Needed: 20,000 rods a year for a 12 mm air cylinder. The rod carries the piston's force out to the user's tool. Positions are from the front face of the plate on the piston, positive outward.

- Plate: 1 mm thick, hole 4.2 mm. Piston behind it: hole 4 mm, widening from 4 to 5 mm between -9.6 and -10.1. The joint must be airtight and permanent; up to 0.9 mm is free behind it, 6.5 mm across.
- Guide: 6.025 mm hole; its seal asks for 6 mm f8 and a smooth surface.
- With the rod in, the wiper's lip is at 40.6 and the housing's front at 42.9. The rod may stand out up to 5 mm.
- The seal is pushed over the outer end at assembly.
- Tool: M3 screw; a 5 mm spanner holds the rod.
- Loads: 113 N push, 85 N pull, 3.4 N sideways at the tip, blows of about 450 N.
- Damp air.

Cold-drawn, ground 304 bar already has the f8 size that the seal wants, resists damp air and is ductile enough to flare. Only the ends are turned.

The inner end is a 3.97 mm spigot. Retaining compound fills its 0.03 mm of play and seals. Its end is drilled 3 mm, and the thin rim is flared to 5 mm into the piston's countersink, standing 0.3 mm behind it. The rim has 5.3 mm², so 85 N of pull gives 16 MPa and a 450 N blow 85 MPa, against a yield of 400 MPa. The push goes through the 6 mm shoulder.

The outer end stands out 3.5 mm and has an M3 thread 6 mm deep. Flats 5 mm apart and 3 mm long take the spanner. They run out in 30° ramps 3.9 mm from the tip, so in use they never reach the wiper. The tip narrows to 4.8 mm at the same angle and eases the seal on.

CAD program (CadQuery, mm):

```python
"""Piston rod. Origin: the shoulder that the plate on the piston (the keeper) bears on. The spigot's hollow end is drawn as staked."""

from math import radians, tan
import cadquery as cq

LEAD_IN = 0.3
RAMP_ANGLE = 30  # where the rod seal passes
RAMP = 1 / tan(radians(RAMP_ANGLE))
DRILL_POINT = 140
BODY_L = 58
REAR_WALL = 3
ROD_D = 6  # ground bar, f8 as the rod seal asks
ROD_OUT = 3.5
ROD_TIP_D = 4.8
ROD_THREAD_D = 3
ROD_PITCH = 0.5
ROD_THREAD_L = 6
ROD_DRILL_L = 7.5
FLATS_AF = 5
FLATS_L = 3
SPIGOT_SIZE = 4
SPIGOT_PLAY = 0.03  # filled with anaerobic retaining compound, which keeps the two chambers apart
SPIGOT_D = SPIGOT_SIZE - SPIGOT_PLAY
HOLLOW_D = 3  # leaves a thin rim on the spigot's end, which is flared into the piston
HOLLOW_L = 1.5
STAKE_D = 5
STAKE_H = 0.3
PISTON_L = 10.1
KEEPER_T = 1
BUMPER_H = 2
RECESS_DEPTH = 1
PISTON_Z = REAR_WALL + BUMPER_H - RECESS_DEPTH
KEEPER_Z = PISTON_Z + PISTON_L
ROD_Z = KEEPER_Z + KEEPER_T
ROD_L = BODY_L + ROD_OUT - ROD_Z
SPIGOT_L = KEEPER_T + PISTON_L - RECESS_DEPTH


def point_length(d):
    """Height of a drill's point."""
    return d / 2 / tan(radians(DRILL_POINT / 2))


def tapped_hole(d, pitch, thread_l, drill_l):
    """The room of a blind, countersunk tapped hole that runs down from the origin."""
    r, core = d / 2, (d - pitch) / 2
    return (
        cq.Workplane("XZ")
        .polyline([(0, 0), (0, -drill_l - point_length(2 * core)), (core, -drill_l), (core, -thread_l),
                   (r, -thread_l), (r, -LEAD_IN), (r + LEAD_IN, 0)])
        .close()
        .revolve(360, (0, 0), (0, 1))
    )


thread = tapped_hole(ROD_THREAD_D, ROD_PITCH, ROD_THREAD_L, ROD_DRILL_L)
sunk, floor_z = (STAKE_D - SPIGOT_D) / 2, HOLLOW_L - SPIGOT_L
hollow, lip, lip_z = HOLLOW_D / 2, STAKE_D / 2 - STAKE_H, -SPIGOT_L - STAKE_H
flat, flat_z = FLATS_AF / 2, ROD_L - FLATS_L
rod = (
    cq.Workplane("XZ")
    .polyline([(0, floor_z + point_length(HOLLOW_D)), (hollow, floor_z), (hollow, lip_z + lip - hollow), (lip, lip_z),
               (STAKE_D / 2, -SPIGOT_L), (SPIGOT_D / 2, sunk - SPIGOT_L), (SPIGOT_D / 2, 0), (ROD_D / 2, 0),
               (ROD_D / 2, ROD_L - (ROD_D - ROD_TIP_D) / 2 * RAMP), (ROD_TIP_D / 2, ROD_L), (0, ROD_L)])
    .close()
    .revolve(360, (0, 0), (0, 1))
)
# Spanner flats, which run out in ramps for the rod seal
flat_cut = (
    cq.Workplane("XZ")
    .polyline([(flat, ROD_L), (flat, flat_z), (ROD_D, flat_z - (ROD_D - flat) * RAMP), (ROD_D, ROD_L)])
    .close()
    .extrude(ROD_D, both=True)
)
rod = rod.cut(flat_cut).cut(flat_cut.mirror("YZ"))
rod = rod.cut(thread.translate((0, 0, ROD_L)))

result = rod
```
